- Lets a screw hold a rubber sole to a robot's metal foot without working loose.
- The sole's floor is 5 mm of rubber, and should end up squeezed by about 15%.
- Its hole is 7.2 mm wide. Below it, a recess 13 mm across is open to the tread, 12 mm deep; nothing may reach the floor.
- Screw: M4 × 12 button head, 2.2 mm high, into an aluminium thread 8.5 mm deep.
- Every step works the rubber, and floors may be mopped.
- 60 a year.

A screw drawn up on rubber loses its tension as the rubber creeps. This bush gives it a metal path: head, bush, foot.

Its sleeve is 4.2 mm long against a 5 mm floor, so the rubber is squeezed by 0.8 mm, or 16%, and no more however hard the screw is turned. A 12 mm flange, 1.5 thick, does the squeezing and fits the recess with 0.5 mm all round.

With a 7 mm outside and a 4.5 mm bore the sleeve has 22.6 mm² of metal. A screw tension of 2 kN puts 88 MPa on it, which stainless 303 bears easily. It also stands wet floors and turns well from bar.

The screw keeps 6.3 mm of thread in the foot, and its head ends about 9 mm above the floor.

CAD program (CadQuery, mm):

```python
"""Sole bush. Lets a sole's screw draw up on metal; it stands on the metal foot at z = 0, and Z points down to the tread."""

import cadquery as cq

CLEAR = {2.5: 2.9, 3: 3.4, 4: 4.5, 5: 5.5, 6: 6.6, 8: 9}
SOLE_BUSH = (7, 4.2, 12, 1.5)  # outside, length, flange and its thickness: squeezes the sole's floor by 16%

outside, long, flange, thick = SOLE_BUSH
bush = (
    cq.Workplane("XY")
    .circle(outside / 2)
    .circle(CLEAR[4] / 2)
    .extrude(long)
    .union(
        cq.Workplane("XY", origin=(0, 0, long))
        .circle(flange / 2)
        .circle(CLEAR[4] / 2)
        .extrude(thick)
    )
)

result = bush
```
